Where the two ends of an open GT2 belt meet on a carriage, a block supports the belt's back. Design the plate that grips the toothed side.

Heights are from the belt's middle, lengths from the joint.

1. The belt is 6 mm wide with teeth at 2 mm pitch, 0.75 mm high. Each end offers six teeth.
2. The block is 24 mm long. Its heel, from 6.8 to 8 mm high, supports the plate and sets the squeeze on the belt.
3. Two M3 screws lie 9 mm to each side, at a height of 4.8 mm.
4. Belt pull reaches 60 N.
5. Nothing may stand above 8 mm.
6. Machines use 800 a year.

Friction alone would let a belt creep, so the plate holds it by its teeth. Twelve grooves at 2 mm pitch take six teeth from each end; at 60 N each tooth carries 10 N. The grooves are 1.2 mm wide and 0.9 mm deep, so a 0.75 mm tooth does not bottom and the land between takes the squeeze.

The plate is 24 mm long, like the block, and 3 mm thick. It reaches from 3.5 mm below the belt's middle to 7.8 mm above. That covers the belt, rests on 1 mm of the heel and stays under the limit.

The screws pull between belt and heel, so the plate bears on both. Their 3.4 mm holes miss the belt's edge by 0.1 mm.

I cut the blank from 6061-T6 by laser, drill it in a jig and mill the grooves straight across.

CAD program (build123d, mm):

```python
"""Clamp plate."""

from functools import cache
from typing import NamedTuple
from build123d import *

RIGHT = (1, 0, 0)
REAR = (0, 1, 0)
FRONT = (0, -1, 0)
UP = (0, 0, 1)
CUT = Mode.SUBTRACT


class Run(NamedTuple):
    """From one coordinate to another."""

    lo: float
    hi: float
    mid = property(lambda self: (self.lo + self.hi) / 2)
    size = property(lambda self: self.hi - self.lo)

    def inset(self, by):
        return Run(self.lo + by, self.hi - by)


def about(mid, size):
    return Run(mid - size / 2, mid + size / 2)


def beyond(start, size):
    return Run(*sorted((start, start + size)))


def row(mid, pitch, number):
    return [mid + (k - (number - 1) / 2) * pitch for k in range(number)]


class Span:
    """The room that a piece takes in the machine. Its lowest corner is the piece's origin; it gives the piece's sketch planes."""

    def __init__(self, x, y, z):
        self.x, self.y, self.z = Run(*x), Run(*y), Run(*z)
        self.corner = Vector(self.x.lo, self.y.lo, self.z.lo)
        self.place = Location(self.corner)

    def plane(self, origin, x_dir, z_dir):
        return Plane(Vector(origin) - self.corner, x_dir, z_dir)

    def own(self, *points):
        return [Vector(point) - self.corner for point in points]

    def plan(self, z=None):
        return self.plane((0, 0, self.z.lo if z is None else z), RIGHT, UP)

    def front(self, y=None):
        return self.plane((0, self.y.hi if y is None else y, 0), RIGHT, FRONT)

    def side(self, x=None):
        return self.plane((self.x.lo if x is None else x, 0, 0), REAR, RIGHT)


class RailSize(NamedTuple):
    wide: float
    high: float
    pitch: float
    screw: float
    head: float
    sink: float
    top: float
    gap: float
    block_wide: float
    block_long: float
    along: float
    across: float
    deep: float


MINI12 = RailSize(12, 8, 25, 3, 6, 4.5, 13, 3, 27, 34.7, 15, 20, 3.5)
BELT_PITCH = 2
BELT_LAND = 0.25
PULLEY_FACE = 7
BELT_RISE = 5  # from the plate that carries the pulleys to the belt's middle
CLAMP_TEETH = 12
CLAMP_OUT = 4.5
CLAMP_TOP = MINI12.top - BELT_RISE
BELT_SQUEEZE = 0.1
CLAMP = Span(about(0, CLAMP_TEETH * BELT_PITCH), (BELT_SQUEEZE - BELT_LAND, CLAMP_OUT + 3), (-PULLEY_FACE / 2, CLAMP_TOP))
CLAMP_PLATE = Span(CLAMP.x, beyond(CLAMP.y.lo, -3), (CLAMP.z.lo, CLAMP_TOP - 0.2))
CLAMP_GROOVE = (1.2, 0.9)
CLAMP_SCREWS = [(x, CLAMP_PLATE.y.lo, 4.8) for x in CLAMP.x.inset(3)]
CLEARANCE = {2: 2.4, 3: 3.4, 4: 4.5, 5: 5.5}
BELOW = (Align.CENTER, Align.CENTER, Align.MAX)


def rectangle(u, v, r=0, mode=Mode.ADD):
    u, v = Run(*u), Run(*v)
    with Locations((u.mid, v.mid)):
        if r:
            RectangleRounded(u.size, v.size, r, mode=mode)
        else:
            Rectangle(u.size, v.size, mode=mode)


def mouths(span, points, way, down=0):
    return Locations(*[Plane(Vector(point) - span.corner - Vector(way) * down, z_dir=way).location for point in points])


def drill(span, points, way, d, deep):
    """Holes that are entered from the side `way`."""
    with mouths(span, points, way):
        Cylinder(d / 2, deep, align=BELOW, mode=CUT)


@cache
def make_clamp_plate():
    s, (wide, deep) = CLAMP_PLATE, CLAMP_GROOVE
    with BuildPart() as plate:
        with BuildSketch(s.plan()):
            rectangle(s.x, s.y)
            with Locations(*[(x, s.y.hi) for x in row(0, BELT_PITCH, CLAMP_TEETH)]):
                Rectangle(wide, 2 * deep, mode=CUT)
        extrude(amount=s.z.size)
        drill(s, CLAMP_SCREWS, FRONT, CLEARANCE[3], s.y.size)
    return plate.part


result = make_clamp_plate()
```
